In each pole of a 12 kV, 630 A rotary load switch, twin blades swing onto a fixed contact below the busbar terminal. Positions are seen from the front: x to the right, h upward from the rotor's axis.

- Terminal stem: 30 mm in diameter, with a flat 4 mm behind the pole's middle plane from h 88 to a shoulder at h 110. M8 thread at h 99.
- The blades arrive from the right and stop upright. Their pads, 8 mm high and 11 mm wide, press at h 69 from front and rear. They rest 6.4 mm apart; the springs reach the wanted 100 N at 8 mm.
- The blades' ends sweep out to a radius of 85 mm.
- An arc tip, 24 × 8 × 8 mm, is brazed on where the blades enter, from h 62 up.
- A magnet, 18 mm in diameter and 10 mm thick, sits near the tip's outer end, axis front to back. A 2 mm insulating cover is moulded round it and its holder.
- 25 kA for 2 s, at most 141 A/mm².
- 6,000 a year.

A flat plate can do all of this, so the contact is blanked from 8 mm copper. That thickness spreads the pads to the spacing at which the springs give 100 N, and with the stem's flat 4 mm off centre it puts the plate in the middle of the pole.

Below the stem the plate reaches from x = −16 to 9 mm; the arc tip is brazed to the right flank. The copper there is 25 × 8 mm, or 198 mm² with its rounded edges, so a fault gives 25,000 / 198 = 126 A/mm², below the 141 allowed even without the tip.

The top edge butts against the stem's shoulder, which stops the plate from turning on its one M8 screw. Beside the screw an ear carries the magnet in a bored pocket 6 mm deep. It is centred at x = 28 mm, so the pocket clears the stem by about 4 mm. The ear begins 2 mm above the arc tip, which leaves room for the moulded cover. The edges are rounded by 1.5 mm to ease the electric field, and the joint and pad faces are silvered.

CAD program (FreeCAD, mm):

```python
"""Upper contact, laid on its back: y is h from the rotor's axis, and z runs forward from the rear face, 4 mm behind the pole's middle plane."""

import FreeCAD as App
import Part
from FreeCAD import Vector

CLEARANCE = {6: 6.6, 8: 9}
CONTACT_W = 32
CONTACT_T = 8
CONTACT_R = 62
CONTACT_EDGE = 1.5
STEM_STEP_R = 110
CONTACT_SCREW_R = 99
TIP_OFFSET = 9
MAGNET_AT, MAGNET, MAGNET_EAR_R = (28, CONTACT_SCREW_R), (18, 10), STEM_STEP_R - CONTACT_SCREW_R
MAGNET_POCKET = (MAGNET[0] + 0.1, 6)


def line(x1, y1, x2, y2):
    return Part.makeLine(Vector(x1, y1, 0), Vector(x2, y2, 0))


def arc(x, y, radius, start, end):
    """An arc around (x, y), anticlockwise between two angles."""
    return Part.makeCircle(radius, Vector(x, y, 0), Vector(0, 0, 1), start, end)


def fixed_contact(screw_h, magnet_at, outline):
    """A copper plate with rounded edges, bolted to its stem. An ear beside the arc tip holds the magnet that drives the arc."""
    contact = Part.Face(Part.Wire(outline)).extrude(Vector(0, 0, CONTACT_T))
    rims = [e for e in contact.Edges if e.BoundBox.ZLength < 0.01]
    contact = contact.makeFillet(CONTACT_EDGE, rims)
    screw_hole = Part.makeCylinder(CLEARANCE[8] / 2, CONTACT_T + 2, Vector(0, screw_h, -1))
    pocket = Part.makeCylinder(
        MAGNET_POCKET[0] / 2, MAGNET_POCKET[1] + 1, Vector(*magnet_at, CONTACT_T - MAGNET_POCKET[1])
    )
    return contact.cut(screw_hole).cut(pocket)


half, ear, under = CONTACT_W / 2, MAGNET_AT[0], MAGNET_AT[1] - MAGNET_EAR_R

result = fixed_contact(CONTACT_SCREW_R, MAGNET_AT, [
    arc(-half + 8, CONTACT_R + 8, 8, 180, 270),
    line(-half + 8, CONTACT_R, TIP_OFFSET - 2, CONTACT_R),
    arc(TIP_OFFSET - 2, CONTACT_R + 2, 2, 270, 360),
    line(TIP_OFFSET, CONTACT_R + 2, TIP_OFFSET, under - 2),
    arc(TIP_OFFSET + 2, under - 2, 2, 90, 180),
    line(TIP_OFFSET + 2, under, ear, under),
    arc(ear, MAGNET_AT[1], MAGNET_EAR_R, -90, 90),
    line(ear, STEM_STEP_R, -half + 4, STEM_STEP_R),
    arc(-half + 4, STEM_STEP_R - 4, 4, 90, 180),
    line(-half, STEM_STEP_R - 4, -half, CONTACT_R + 8),
])
Part.show(result)
```
